- Sits inside a hollow control surface and passes the pull of its horn into the surface's thin walls.
- Datum: hinge axis; distances aft, in mm.
- The hollow is a wedge, 13.2 high at 10 aft and 5.7 high at 40 aft. Its walls are 0.7 thick. It can be entered only from the end of the surface.
- The horn is a flat plate, 2.66 thick, that goes in square to the hinge and fills 16.3 to 33.7 aft. Its pin lies 24 below the hinge.
- At servo stall the rod, which runs fore and aft, makes 3 N m about the hinge in either direction: 125 N on that pin in mid-travel, up to 160 N at the ends. Surfaces turn up to 25° up and 30° down.
- Outdoor use, −10 to +40 °C.
- 420 a year, seven an aircraft.

Without a filler the horn would bear on two edges of 0.7 mm wall. The block turns those edges into faces: it fills the wedge for 30 mm of chord and 16 mm of span, and is bonded above and below.

It follows the hollow with 0.15 mm left for glue, so it can be slid in from the end as far as the horn's slot. Its own slot is 18 mm long and 2.96 mm wide, which leaves the same bond line on each side of the plate. The horn then holds by two faces of about 18 × 9 mm. With the surface turned up, the rod's pull makes up to 4.5 N m about their middle, roughly 5 MPa in the glue, which epoxy stands well.

A small tapered piece like this, 420 a year, suits sintered PA12. Many fit in one build, and no tool is needed.

The part in build123d (millimetres):

```python
"""Horn block. Bonded in the hollow of a surface, it spreads the horn's load over both walls."""

import math
from build123d import *

SKIN = 0.9
GLUE, SEAM = 0.15, 0.09  # a bond line; how far each of two bonded halves stands off their parting
FLAP_CHORD = 60
NOSE_R = 8.5
PROFILE_WALL = 0.7
HORN_SLOT = (-16, -34)
HORN_T = 2.66


def block(x0, x1, y0, y1, z0, z1):
    return Solid.make_box(abs(x1 - x0), abs(y1 - y0), abs(z1 - z0), Plane((min(x0, x1), min(y0, y1), min(z0, z1))))


def surface_tail(wall=0):
    return -FLAP_CHORD + 12 * wall, SKIN + 1.5 * SEAM + 0.5 * wall


def surface_lean(wall=0):
    tail, half = surface_tail(wall)
    return math.asin((NOSE_R - wall) / math.hypot(tail, half)) - math.atan2(half, -tail)


def surface_outline(wall=0):
    """The section of every control surface: a round nose on the hinge, and a wedge."""
    radius, (tail, half), lean = NOSE_R - wall, surface_tail(wall), surface_lean(wall)
    x, y = -radius * math.sin(lean), radius * math.cos(lean)
    with BuildSketch() as outline:
        with BuildLine():
            ThreePointArc((x, -y), (radius, 0), (x, y))
            Polyline((x, y), (tail, half), (tail, -half), (x, -y))
        make_face()
    return outline.sketch


with BuildPart() as filler:
    extrude(Plane.XZ * surface_outline(PROFILE_WALL + GLUE), 8, both=True)
    add(block(HORN_SLOT[1] - 6, HORN_SLOT[0] + 6, -10, 10, -10, 10), mode=Mode.INTERSECT)
    add(block(HORN_SLOT[1], HORN_SLOT[0], -HORN_T / 2 - GLUE, HORN_T / 2 + GLUE, -10, 10), mode=Mode.SUBTRACT)

result = filler.part
```
